Two arms carry the tooling of a swing clamp. Each sits on a round part of the pivot shaft and needs a piece outside it that ties it to the shaft in rotation.

Measured from the shaft's axis and the arm's outer face:
- The shaft stands out 16 mm. It is 41.98 mm in diameter, with two flats 29.98 mm apart.
- The arm's end is flat, 35 mm thick C45 steel, with a 50 mm outer radius and a 42 mm bore.
- Both arms must stand at the same angle to the flats, although shaft and arms have their own tolerances.
- Moment for each arm: 300 N m whenever locked, 600 N m in a jam.
- Room: 25 mm outward, 55 mm in radius. Nothing may catch on passing work.
- It must come off for service.
- 600 a year, two in each clamp.

I make it a C45 disc, 100 mm across like the arm's end and 16 mm thick like the shaft's stub, turned, milled and blackened.

An opening 30 mm wide grips the flats. Each flat is 29.4 mm long, so the opening is 60 mm overall with round ends: its straight sides are then 30 mm, and the whole flat bears. A cutter makes it with no corners to square out. At 300 N m the pressure peaks near 130 MPa at the flat's edge, and at 260 MPa in a jam.

Two 8 mm dowels on a 42 mm radius carry the moment into the arm, 3.6 kN each when locked. Their holes are reamed through ring and arm together on a setting mandrel. That sets the angle, and the two stay a pair. The other two holes on that radius, in line with the opening's length, are tapped M8: screws turned in against the arm press the ring off its dowels for service. Four M8 screws clamp the ring. Their heads sit in pockets 8.5 mm deep, open to the rim, so nothing stands out.

The part in CadQuery (millimetres):

```python
"""Locking ring."""

import cadquery as cq

CLEAR = {3: 3.4, 4: 4.5, 6: 6.6, 8: 9, 10: 11, 12: 13}
arm_r = 50
flats = 30
ring_t = 16
oblong_l = 60
ring_circle = 42
notch_w = 14
notch_deep = 8.5

result = (
    cq.Workplane("XY")
    .circle(arm_r)
    .extrude(ring_t)
    .faces(">Z")
    .edges()
    .chamfer(1)
    .faces(">Z")
    .workplane(origin=(0, 0, 0))
    .slot2D(oblong_l, flats)
    .cutThruAll()
    .polarArray(ring_circle + 8, 45, 360, 4)
    .slot2D(2 * 8 + notch_w, notch_w)
    .cutBlind(-notch_deep)
    .polarArray(ring_circle, 45, 360, 4)
    .hole(CLEAR[8])
    .polarArray(ring_circle, 0, 360, 4)  # dowels at 90 and 270 degrees, M8 jacking threads (drawn plain) at 0 and 180
    .hole(8)
)
```
